A waste bucket weighing 90 N when full is lifted with one hand by this part. 180,000 are needed a year. Positions are from the bucket's middle and the top of its collar.

- Pivots: a keyhole in each end wall, at x 41, 4.5 mm down. The walls are 2.5 mm thick, outer faces at y ±106.5. The eye is 3.3 mm wide, with a 2.7 mm neck below it and a 4.5 mm arch below that.
- Folded toward −x, it lies round the collar, which ends at x −68, and on two posts whose tops are 6 mm down. It may not pass x −73 or y ±116.
- Upright, it leaves room for a hand above the collar.
- It must stay hooked when the bucket is pulled 30° aslant, yet go on without tools.
- It is wet often and washed with the bucket.

Spring wire of 3 mm fits the eyes and clicks through their 2.7 mm necks. With 90 N on the bow I estimate about 900 MPa, still to be tested. Wire of 2.5 mm would see 1.7 times as much, too near its strength.

The bow rises 112 mm from the pivots. Folded, its middle lies at x −71, between the collar and the limit. Upright, it leaves about 106 mm above the collar for the hand. The legs are 223 mm apart, clear of the end walls.

Each end turns 13.5 mm inward and carries an upset head, 4.2 mm across. It passes the 4.5 mm arch but not the 3.3 mm eye, so a slanting pull can't draw it out. The legs are sprung apart by hand to fit it.

The wire is headed, bent on a wire former and zinc plated, then baked, because plating can make hard wire brittle.

The model, in CadQuery:

```python
"""Handle. The heads on its hooks keep it in the collar when it is pulled aslant.

It stands upright; the origin is midway between the pivots, at x 41 and 4.5 mm below the top of the collar.
"""

import cadquery as cq

HANDLE_D, HANDLE_SPAN, HANDLE_RISE, HANDLE_R, HOOK_R, HOOK_L = 3, 223, 112, 30, 6, 13.5
HOOK_HEAD_D, HOOK_HEAD_H = 4.2, 1.5
CHAMFER = 0.5
HANDLE_Y = HANDLE_SPAN / 2
TIP_Y = HANDLE_Y - HOOK_L

HANDLE_PATH = (
    cq.Workplane("YZ")
    .moveTo(TIP_Y, 0)
    .lineTo(HANDLE_Y - HOOK_R, 0)
    .tangentArcPoint((HOOK_R, HOOK_R))
    .lineTo(HANDLE_Y, HANDLE_RISE - HANDLE_R)
    .tangentArcPoint((-HANDLE_R, HANDLE_R))
    .lineTo(-HANDLE_Y + HANDLE_R, HANDLE_RISE)
    .tangentArcPoint((-HANDLE_R, -HANDLE_R))
    .lineTo(-HANDLE_Y, HOOK_R)
    .tangentArcPoint((HOOK_R, -HOOK_R))
    .lineTo(-TIP_Y, 0)
)

head = (
    cq.Workplane("XZ", origin=(0, TIP_Y, 0))
    .circle(HOOK_HEAD_D / 2)
    .extrude(-HOOK_HEAD_H)
    .faces("<Y")
    .edges()
    .fillet(CHAMFER)
)

handle = (
    cq.Workplane("XZ", origin=(0, TIP_Y, 0))
    .circle(HANDLE_D / 2)
    .sweep(HANDLE_PATH)
    .union(head)
    .union(head.mirror("XZ"))
)

result = handle
```
